- 600 a year, two for each robot.
- Carries a small servo motor, 0.7 kg, in a robot's forearm and lets a fitter tension its belt.
- Motor: 40 mm square flange, 30 mm pilot 2.5 mm high, screw holes for M4 on a 46 mm circle. Its screws go in from the motor's side.
- Forearm: four posts with M4 threads, 61 mm apart along the belt and 26 mm across it, centred on the shaft. Their tops are level with the motor's flange, and the motor hangs between them.
- The belt pulley starts 5 mm above the flange.
- The belt's length is fixed; the shaft must move 1.5 mm each way along the belt.
- Peak belt pull about 120 N, besides the pretension. Dry, under a cover.

Everything here is flat, so the part is one laser-cut plate. It is 4 mm thick, which leaves 1 mm under the pulley and still gives an M4 thread nearly six turns. That is why it is steel: in a softer metal so short a thread would strip sooner.

The plate measures 78 × 44 mm. A 30.2 mm hole centres the motor by its pilot, and two tapped holes on opposite corners hold it; two screws are enough for so light a motor.

The belt is tensioned at the posts. Four slots, 4.5 mm wide with 3 mm of travel, let plate and motor slide together, so the shaft stays square to the belt. Zinc plating protects the cut edges.

The model, in build123d:

```python
"""Motor plate."""

import math
from dataclasses import dataclass
from types import SimpleNamespace as Sizes
from build123d import *

HERE = Location()
CENTRE = [(0, 0)]
PITCH = {3: 0.5, 4: 0.7, 5: 0.8, 6: 1, 8: 1.25, 10: 1.5, 12: 1.75, 16: 2}
CLEAR = {3: 3.4, 4: 4.5, 5: 5.5, 6: 6.6, 8: 9, 10: 11, 12: 13.5, 16: 18}
DRILL_POINT = 140


def lift(z):
    return Pos(0, 0, z)


def polar(radius, angle):
    return radius * math.cos(math.radians(angle)), radius * math.sin(math.radians(angle))


def circle(across, count, start=0):
    return [polar(across / 2, start + 360 * k / count) for k in range(count)]


def corners_of(width, height, x=0, y=0):
    return [(x + i * width / 2, y + j * height / 2) for i, j in ((-1, -1), (1, -1), (1, 1), (-1, 1))]


def outline(corners, inset=0.0):
    """A face with straight sides through (x, y) or (x, y, radius), anticlockwise, drawn in by inset."""
    points, turns = [Vector(*c[:2]) for c in corners], []
    for k, corner in enumerate(corners):
        a, b = (points[k] - points[k - 1]).normalized(), (points[(k + 1) % len(points)] - points[k]).normalized()
        turn = math.atan2(a.cross(b).Z, a.dot(b))
        inward = Vector(-(a + b).Y, (a + b).X).normalized()
        point = points[k] + inward * (inset / math.cos(turn / 2))
        radius = max(corner[2] - math.copysign(1, turn) * inset, 1) if len(corner) > 2 else 0
        run = radius * math.tan(abs(turn) / 2)
        turns.append((point - a * run, point + inward * math.copysign(radius / math.cos(turn / 2) - radius, turn), point + b * run))
    edges = []
    for k, (start, middle, end) in enumerate(turns):
        if (start - turns[k - 1][2]).length > 1e-6:
            edges.append(Edge.make_line(turns[k - 1][2], start))
        if (end - start).length > 1e-6:
            edges.append(Edge.make_three_point_arc(start, middle, end))
    return Face(Wire(edges))


def rounded(width, height, radius, x=0, y=0):
    return [(*p, radius) for p in corners_of(width, height, x, y)]


def disc(across, x=0, y=0):
    return Face(Wire.make_circle(across / 2, Plane((x, y, 0))))


def slot(travel, across, x=0, y=0):
    a, b, c, d = corners_of(travel, across, x, y)
    reach = (travel + across) / 2
    return Face(Wire([Edge.make_line(a, b), Edge.make_three_point_arc(b, (x + reach, y), c), Edge.make_line(c, d), Edge.make_three_point_arc(d, (x - reach, y), a)]))


def half(corners):
    """The half section (radius, z) of a round body."""
    return Plane.XZ * outline(corners)


def lathed(corners, place=HERE):
    return Solid.revolve(half(corners), 360, Axis.Z).moved(place)


def rod(across, start, end, place=HERE):
    return Solid.make_cylinder(across / 2, end - start, Plane((0, 0, start))).moved(place)


@dataclass
class Holes:
    """Drilled, tapped, reamed, bored or flat-bottomed holes; over is the metal that may stand above the face, beyond is how far the drill goes past a thread."""
    face: Location
    spots: list
    d: float
    depth: float
    kind: str = "drill"
    through: bool = False
    over: float = 0.5
    fine: float = 0
    beyond: float = 0

    @property
    def pitch(self):
        return (self.fine or PITCH[self.d]) if self.kind == "tap" else 0

    @property
    def drill(self):
        return round(round((self.d - (0.2 if self.kind == "ream" else self.pitch)) * 20) / 20, 2)

    @property
    def drilled(self):
        return self.depth + (0 if self.through else 1 if self.kind == "ream" else self.beyond or 3 * self.pitch)

    @property
    def point(self):
        return 0 if self.kind in ("flat", "bore") else self.drill / 2 / math.tan(math.radians(DRILL_POINT / 2))

    def seats(self, height=0):
        return [self.face * Pos(x, y, height) for x, y in self.spots]

    def solids(self):
        if self.through or not self.point:
            return [rod(self.d, -self.depth - 0.5 * self.through, self.over, place) for place in self.seats()]
        step = [(self.drill / 2, -self.depth), (self.d / 2, -self.depth)] if self.drilled > self.depth else []
        shape = [(0, -self.drilled - self.point), (self.drill / 2, -self.drilled), *step, (self.d / 2, self.over), (0, self.over)]
        return [lathed(shape, place) for place in self.seats()]

    def threads(self):
        return [{"male": False, "d": self.d, "pitch": self.pitch, "from": list(a.position), "to": list(b.position)} for a, b in zip(self.seats(), self.seats(-self.depth))]


def tapped(face, spots, d, depth, **more):
    return Holes(face, spots, d, depth, "tap", **more)


def machine(*groups):
    """Cuts features out of the piece that is being built."""
    for group in groups:
        machine(*group) if isinstance(group, list) else add(group.solids(), mode=Mode.SUBTRACT)


def pierced(face, *holes):
    """A blank with round holes, (diameter, spots), and other cut-outs."""
    cuts = [h for hole in holes for h in ([hole] if isinstance(hole, Face) else [disc(hole[0], *spot) for spot in hole[1]])]
    return Face(face.outer_wire(), [cut.outer_wire() for cut in cuts])


SERVO_150 = Sizes(watts=150, torque=0.48, rpm=6000, brake=0.5, frame=40, plate=5, long=92, rear=26, cap=(40, 20), pilot=(30, 2.5), pcd=46, screw=4, shaft=(8, 25), key=None, tip=3, rotor=(20, 48), grams=(380, 130, 130, 60))
MOTOR_PLATE = Sizes(wide=78, high=44, thick=4, apart=61, between=26, travel=3, motor=circle(SERVO_150.pcd, 2, 45))
MOTOR_PLATE.screws = corners_of(MOTOR_PLATE.apart, MOTOR_PLATE.between)
MOTOR_PLATE_HOLES = [tapped(lift(MOTOR_PLATE.thick), MOTOR_PLATE.motor, 4, MOTOR_PLATE.thick, through=True)]


def motor_plate_blank():
    slots = [slot(MOTOR_PLATE.travel, CLEAR[4], x, y) for x, y in MOTOR_PLATE.screws]
    return pierced(outline(rounded(MOTOR_PLATE.wide, MOTOR_PLATE.high, 4)), (SERVO_150.pilot[0] + 0.2, CENTRE), *slots)


with BuildPart() as part:
    extrude(motor_plate_blank(), MOTOR_PLATE.thick)
    machine(MOTOR_PLATE_HOLES)

result = part.part
```
